The front plate finishes a small classroom camera and shields its lens when a pupil lays it face down. It drops into a recess 31.3 mm wide, 31.9 mm high and 1.2 mm deep, with 4.95 mm corner radii and a flat floor behind; a notch 6 mm wide breaks the recess's bottom rim. Measured from the recess's centre, a 14 mm lens comes through with its front 0.6 mm below the rim, and four 3 mm lamps at (±10.5, ±10.5) stand 0.7 mm above it. The plate must not shade the lens or the lamps. It is wiped often and never removed. Production is 2,000 a year.

The plate fills the recess: 1.2 mm thick and 31.0 x 31.6 mm, with 0.15 mm of clearance all round. It is bonded to the flat floor, since it never comes off and screws would spoil a surface that is wiped.

A ring 19 mm across stands 0.9 mm proud around the lens. It is the highest point, 0.2 mm above the lamps and 1.5 mm above the lens, so a camera laid face down rests on the ring. Its bore opens from 14.4 mm at the plate to 16.2 mm at the top, which keeps the rim away from the edge of the picture. The lamps pass through 3.2 mm holes, so the plate can be opaque.

I mould it in ABS against a polished cavity for a glossy front. The gate is on the bottom edge, where the recess's notch gives its trimmed stub room.

The part in CadQuery (millimetres):

```python
"""Camera face. Glossy front plate with the ring round the lens."""

import cadquery as cq

CAM_W = 34.4
CAM_H = 35.0
CAM_R = 6.5
FACE_T, FACE_INSET, RING_D, RING_H = 1.2, 1.7, 19.0, 0.9
LENS_D = 14.0
IR_LAMPS = [(x * 10.5, y * 10.5) for x in (-1, 1) for y in (-1, 1)]

r = LENS_D / 2 + 0.2

ring = (
    cq.Workplane("XZ")
    .polyline([(r, 0), (RING_D / 2, 0), (RING_D / 2 - 0.4, RING_H), (r + 0.9, RING_H)])
    .close()
    .revolve(360, (0, 0), (0, 1))
)

face = (
    cq.Workplane("XY", origin=(0, 0, -FACE_T))
    .box(CAM_W - 2 * FACE_INSET, CAM_H - 2 * FACE_INSET, FACE_T, centered=(True, True, False))
    .edges("|Z")
    .fillet(CAM_R - FACE_INSET)
    .faces(">Z")
    .workplane(origin=(0, 0, 0))
    .hole(2 * r)
    .pushPoints(IR_LAMPS)
    .hole(3.2)
    .union(ring)
)

result = face
```
